Please design the fitting that joins a drone's leg strut to its landing skid.

Datum is the point where the two tube axes meet, at right angles. The skid is a 20 mm aluminium tube that runs straight through, level, with its axis 15 mm above the ground. The strut is a 22 mm tube whose end stands 14 mm from the datum; it leans 31° from the vertical, square to the skid. Both tubes are bonded, and the bolted strut lines the joint up while the glue sets.

In a hard landing the ground pushes up on the skid with 510 N for each of its two legs. Expect wet grass, mud and grit. Each aircraft has four, so 800 a year.

Two crossing sleeves with thin walls would be mostly chips if milled from solid. At 800 a year I have them investment cast in A356, with both glue seats bored afterwards.

The seats are 20.2 and 22.2 mm, which leaves 0.1 mm of glue all round. The skid's sleeve is 44 mm long with a 2.2 mm wall. Its outside radius is 12.3 mm, so it stands 2.7 mm off the ground until the skid bends. The skid rests on rubber caps at its ends, some 170 mm beyond the sleeve, and its wall is 1 mm. In the hard landing 510 N there would bend it by 510 × 170³ / (3 × 69,000 × 2,701) = 4.5 mm, so the sleeve then touches the ground.

The strut's sleeve reaches 46 mm from the skid's axis and holds 32 mm of tube. Its wall is 1.9 mm. At its mouth the landing gives 510 N × sin 31° × 46 mm = 12 N·m; on 808 mm³ that is 15 MPa.

Nearly 4 mm of metal stays between the two seats. A cone widens the strut's sleeve out of the skid's, and a small fillet softens the corner.

CAD program (CadQuery, mm):

```python
"""Skid tee. The origin is the datum; z runs up the strut and y along the skid."""

import cadquery as cq

BOND = 0.1  # glue line
SKID_D = 20
STRUT_D = 22
FITTING_D = 26
STRUT_FOOT, TEE_H, TEE_L = 14, 46, 44  # the strut's end and the sleeve's mouth from the skid's axis; length of the skid's sleeve

STRUT_SEAT = STRUT_D + 2 * BOND
SKID_SEAT = SKID_D + 2 * BOND


def tee_casting():
    skid_sleeve = (
        cq.Workplane("XZ")
        .circle((SKID_D + 4.6) / 2)
        .extrude(TEE_L / 2, both=True)
        .edges("%CIRCLE")
        .chamfer(0.8)
    )
    strut_sleeve = (
        cq.Workplane("XZ")
        .polyline([(0, 0), (10, 0), (FITTING_D / 2, 13), (FITTING_D / 2, TEE_H - 1), (FITTING_D / 2 - 0.7, TEE_H), (0, TEE_H)])
        .close()
        .revolve(360, (0, 0, 0), (0, 1, 0))
    )
    # the seam between the sleeves is the only edge neither straight nor round
    return skid_sleeve.union(strut_sleeve).edges("not (%LINE or %CIRCLE)").fillet(0.5)


skid_bore = cq.Workplane("XZ").circle(SKID_SEAT / 2).extrude(TEE_L, both=True)
strut_bore = cq.Workplane("XY", origin=(0, 0, STRUT_FOOT)).circle(STRUT_SEAT / 2).extrude(TEE_H - STRUT_FOOT)

result = tee_casting().cut(skid_bore).cut(strut_bore)
```
